Crews change batteries through a 152 × 270 mm opening with 7 mm corners in the deck of a vehicle that works in rain and mud, and this lid closes it. Measured from the opening's centre, four bought toggle latches have their pivots at ±48 mm across and ±136 mm along, each with two 2.2 mm tapping screws 6 and 14 mm inboard of the pivot; their hooks are on the deck at ±147.6 mm along. Each latch pulls with about 100 N, slanting 21 degrees down. A foam gasket round the opening, 3 mm wide, pushes back with about 50 N in all. Below the short ends, cables lie as high as 15 mm under the deck. Two lids a year are needed.

At two a year I print it in ASA, face down, and paint it. The latches press down with 4 × 100 × sin 21° = 143 N, nearly three times the gasket's 50 N.

They all sit at the short ends, so the long sides have nothing to hold them down in between. A skirt 3 mm thick and 22 mm deep stiffens those sides. It also locates the lid in the opening with 0.5 mm of play. At the short ends it is only 12 mm deep, which clears the cables by 3 mm.

The lid is a 178 × 290 mm plate, 1.5 mm thick, with a panel raised 5 mm. The panel dips to rim level in four recesses, where the latches lie low. Bosses 6.5 mm deep take the latch screws. Their pilots are blind, with 1.2 mm left below, so no water comes through.

The model, in build123d:

```python
"""Battery hatch."""

import math
from build123d import *

MID_HATCH, MID_OPENING = (178, 290), (152, 270)
HATCH_T, HATCH_RISE, HATCH_RIM, HATCH_R, LATCH_BOSS = 1.5, 5, 8, 7, 6.5
SKIRT_DEEP, SKIRT_END, SKIRT_T, SKIRT_PLAY = 22, 12, 3, 0.5  # locates the battery hatch, and keeps its long sides flat on the gasket
LATCH_X = 48
LATCH_Y = 136
LATCH_HOLES = [(-6, 0), (-14, 0)]
PILOT = 1.7
PILOT_DEEP = 6.8
DOWN = (Align.CENTER, Align.CENTER, Align.MAX)
BOTH = (-1, 1)


def mirrored(x, y):
    return [(i * x, j * y) for i in BOTH for j in BOTH]


def opening_outline(size, grow=0):
    with BuildSketch() as outline:
        RectangleRounded(size[0] + 2 * grow, size[1] + 2 * grow, HATCH_R + grow)
    return outline.sketch


def hatch_blank(size, recesses=(), room=None):
    """A flat rim round a raised panel of the same thickness, hollow only within room; the panel dips to the rim's level in the recesses."""
    with BuildPart() as hatch:
        with BuildSketch():
            RectangleRounded(*size, HATCH_R)
        extrude(amount=HATCH_T)
        for z, inset, mode in ((HATCH_T, 0, Mode.ADD), (0, HATCH_T, Mode.SUBTRACT)):
            with BuildPart(mode=mode) as panel:
                with BuildSketch(Plane.XY.offset(z)):
                    RectangleRounded(size[0] - 2 * (HATCH_RIM + inset), size[1] - 2 * (HATCH_RIM + inset), HATCH_R + 2 - inset)
                extrude(amount=HATCH_RISE, taper=35)
                fillet(panel.edges().group_by(Axis.Z)[-1], 4 - inset)
                for x, y in recesses:
                    with BuildSketch(Plane((x, y, z))):
                        RectangleRounded(20 + 2 * inset, 66 + 2 * inset, 4 + inset)
                    extrude(amount=HATCH_RISE + 1, taper=-35, mode=Mode.SUBTRACT)
                if room and inset:
                    extrude(room, HATCH_RISE + 1, mode=Mode.INTERSECT)
    return hatch.part


LATCHES = [Pos(x, y, HATCH_T) * Rot(0, 0, math.copysign(90, y)) for x, y in mirrored(LATCH_X, LATCH_Y)]

skirt, room = (opening_outline(MID_OPENING, -SKIRT_PLAY - inset) for inset in (0, SKIRT_T))
blank = hatch_blank(MID_HATCH, mirrored(LATCH_X, LATCH_Y), room)
with BuildPart() as hatch:
    add(blank)
    extrude(skirt, -SKIRT_DEEP)
    extrude(room, -SKIRT_DEEP, mode=Mode.SUBTRACT)
    with Locations((0, 0, -SKIRT_END)):  # the leads pass under its ends
        Box(MID_OPENING[0] - 2 * HATCH_R, MID_HATCH[1], SKIRT_DEEP, align=DOWN, mode=Mode.SUBTRACT)
    with Locations(*LATCHES):
        with Locations((-10.5, 0, -HATCH_T)):
            Box(16, 10, LATCH_BOSS, align=DOWN)  # bosses with blind pilots for the latches
        with Locations(*LATCH_HOLES):
            Hole(PILOT / 2, PILOT_DEEP)

result = hatch.part
```
